A conductor that joins one inside lead to one installer's wire, each under its own M4 screw.

- It lies on a moulded deck between barriers 12.5 mm apart and 44 mm long.
- The deck has two clearance holes, 7.2 mm across, 9 mm either side of the middle. Between them is a boss for a 2.9 mm tapping screw with a 5.5 mm head.
- Ring lugs are up to 9.5 mm wide; the terminal screws have 10 mm washers and reach at least 5 mm below the link's top face.
- Screws are tightened to 1.2 N m, and must bear 1.76 N m without stripping.
- Current: 1.07 A at most.
- Indoor air, about 75 °C, with copper lugs that must keep good contact for years.
- Quantity: 8,000 a year.

Torque, not current, sizes this part. At 1.76 N m an M4 screw pulls about 1.76 / (0.2 x 0.004) = 2.2 kN, and the thread has to hold it. Plain 2.5 mm sheet gives 3.6 pitches. Collars drawn 1.8 mm out of the same sheet raise that to 6.1, and they drop into the deck's holes. The screws reach right through them.

C260 brass draws well into collars and conducts well; nickel plating keeps the contact faces clean. At 8,000 a year a stamping tool with tapping afterwards is reasonable.

The link is 30 x 11.5 mm. The width leaves 0.5 mm beside each barrier, so the link turns only slightly before the barriers stop it. The length carries each 10 mm washer with 1 mm to spare. A 3.2 mm hole in the middle takes the holding screw, whose head clears both washers by 1.25 mm. Corners are rounded to 1.5 mm.

The model, in CadQuery:

```python
"""Terminal link, drawn upside down: its top face, where the lugs lie, is on z = 0 and the collars point up."""

import cadquery as cq

T = 1.5  # default sheet for tapped_collars; the link's own is LINK_T
M4 = 4
COLLAR_H = 1.5  # default height for tapped_collars; the link's own is LINK_COLLAR_H
LINK_W, LINK_L, LINK_R, LINK_PITCH, LINK_HOLE = 11.5, 30, 1.5, 18, 3.2
LINK_T, LINK_COLLAR_H = 2.5, 1.8


def tapped_collars(body, places, sheet=T, height=COLLAR_H):
    """Collars that rise from the sheet's face at each place, tapped M4."""
    collars = (
        cq.Workplane("XY", origin=(0, 0, sheet))
        .pushPoints(places)
        .circle((M4 + sheet) / 2)
        .extrude(height)
    )
    threads = cq.Workplane("XY").pushPoints(places).circle(M4 / 2).extrude(sheet + height)
    return body.union(collars).cut(threads)


link = (
    cq.Workplane("XY")
    .box(LINK_W, LINK_L, LINK_T, centered=(True, True, False))
    .edges("|Z")
    .fillet(LINK_R)
    .faces(">Z")
    .workplane()
    .hole(LINK_HOLE)
)
link = tapped_collars(link, [(0, s * LINK_PITCH / 2) for s in (-1, 1)], LINK_T, LINK_COLLAR_H)

result = link
```
